Needed: 600 a year, two per machine, of the bearing that keeps a width-setting carrier square on its guide shaft. The shaft is 10 mm stainless steel. The carrier is a 12 mm acetal plate with a 14 mm hole, and a screw pushes it 19 mm to one side of the shaft. Two carriers move as mirror images about the shaft's middle. Their inner faces lie 42.65 mm from it at the narrowest setting and 97.65 mm at the widest, where this part must stop against a fixed bush at 112.15 mm. A knock can tilt the carrier with 9.3 N m. Water and paint get in.

An off-centre push jams a short guide, so length matters most. The sleeve is 55.5 mm long. With the screw 19 mm away it slides up to a friction of 55.5 / (2 x 19) = 1.46, far above dirty brass on steel.

The length goes inward: 41 mm beyond the carrier's inner face. At the narrowest setting the two sleeves then end 3.3 mm apart. Outward, a flange 18 mm across and 2.5 mm thick seats against the plate and meets the fixed bush exactly at the widest setting.

The 9.3 N m knock becomes about 170 N at each end of the bore.

Brass runs on stainless without rusting and cuts quickly. The sleeve is turned, reamed to 10.05 mm and knurled in one set-up. The knurled part is 14.08 mm, to grip the carrier's hole; the tail is 13.4 mm.

The part in FreeCAD (millimetres):

```python
"""Guide sleeve."""

import FreeCAD as App
import Part
from FreeCAD import Vector

PRESS = 0.08
GUIDE_SLEEVE_ENDS = (-41, 14.5)
CARRIER_T = 12
SLIDE_PLAY = 0.05
SLEEVE_D = 14
SHAFT_D = 10


def turned(profile):
    """Revolves a profile of (radius, z) about z."""
    points = [Vector(r, 0, z) for r, z in profile]
    face = Part.Face(Part.makePolygon(points + points[:1]))
    return face.revolve(Vector(0, 0, 0), Vector(0, 0, 1), 360)


SLEEVE_R = (SLEEVE_D + PRESS) / 2
SLIDE_R = (SHAFT_D + SLIDE_PLAY) / 2
GUIDE_SLEEVE = [  # counted from the carrier's inner face; knurled where it is pressed in
    (SLIDE_R, GUIDE_SLEEVE_ENDS[0]), (6.2, GUIDE_SLEEVE_ENDS[0]), (6.7, GUIDE_SLEEVE_ENDS[0] + 0.5), (6.7, -1), (SLEEVE_R, 0), (SLEEVE_R, CARRIER_T),
    (9, CARRIER_T), (9, GUIDE_SLEEVE_ENDS[1]), (SLIDE_R, GUIDE_SLEEVE_ENDS[1]),
]

result = turned(GUIDE_SLEEVE)
Part.show(result)
```
